Grip for the driven wheels of a toy that runs on tiles, laminate and other hard floors.
- Rim: PP, 8 mm wide, 20 mm across at its middle and 19.7 mm at its edges, without flanges. The tyre must stay on it without glue.
- The axle is 13 mm above the floor.
- The wheel's middle plane is 15 mm from a vertical swivel axis, and the whole wheel swings round that axis inside a well of 24.8 mm radius.
- Up to 2 N on one wheel, with as much push along the floor, so 26 mN m between tyre and rim. It also scrubs sideways each time the toy turns.
- Two per toy: 200,000 a year.

Stretch alone has to hold it. The bore is 19.4 mm on a 20 mm rim, about 3 % tight, and follows the rim's crown so that it centres itself. With a soft TPE of about 3 MPa stiffness, the band pulls with 3 x 0.026 x 24 mm² = 1.9 N. That presses 2π x 1.9 = 12 N on the rim, good for about 6 N of friction; the floor asks for 26/10 = 2.6 N.

TPE runs on the same kind of press as the hard plastics, needs no curing and grips smooth floors.

The tread is moulded 26 mm across in the middle and falls to 25 mm at rounded edges. Stretched on the rim it grows by almost 0.5 mm, which lifts the axle about 0.2 mm above its 13 mm; the toy can bear that. With the lower edges the corners still stay within 23 mm of the swivel axis, and the tyre scrubs on its middle. Twenty-four shallow cross grooves mark the tread. The mould parts on the crown, and the gate is on the side wall, off the running face.

CAD program (FreeCAD, mm):

```python
"""Tyre. Stretched over the wheel's crowned rim. Here the axle lies along z, and z = 0 is the wheel's middle plane."""

import FreeCAD as App
import Part
from FreeCAD import Vector

WHEEL_D = 26
WHEEL_W = 8
WHEEL_RIM_D = 20
TREADS = 24


def turned(points):
    """Revolves a section of (radius, z) about the upright axis."""
    corners = [Vector(x, 0, z) for x, z in points]
    face = Part.Face(Part.makePolygon(corners + corners[:1]))
    return face.revolve(Vector(0, 0, 0), Vector(0, 0, 1), 360)


def treads(r, count, width):
    grooves = []
    for i in range(count):
        groove = Part.makeCylinder(0.55, 2 * width, Vector(r, 0, -width))
        groove.rotate(Vector(0, 0, 0), Vector(0, 0, 1), (180 + 360 * i) / count)
        grooves.append(groove)
    return grooves


r, inner, half = WHEEL_D / 2, WHEEL_RIM_D / 2 - 0.3, WHEEL_W / 2
tyre = turned([(inner - 0.15, -half), (r - 0.5, -half), (r, 0), (r - 0.5, half), (inner - 0.15, half), (inner, 0)])

# Round the two outer shoulders
shoulders = [
    e for e in tyre.Edges
    if isinstance(e.Curve, Part.Circle)
    and abs(e.Curve.Radius - (r - 0.5)) < 1e-4
    and abs(abs(e.Curve.Center.z) - half) < 1e-4
]
tyre = tyre.makeFillet(1.2, shoulders)

# Turn the seam of the revolved faces into the first groove
tyre.rotate(Vector(0, 0, 0), Vector(0, 0, 1), 180 / TREADS)
tyre = tyre.cut(treads(r, TREADS, WHEEL_W))

result = tyre
Part.show(result)
```
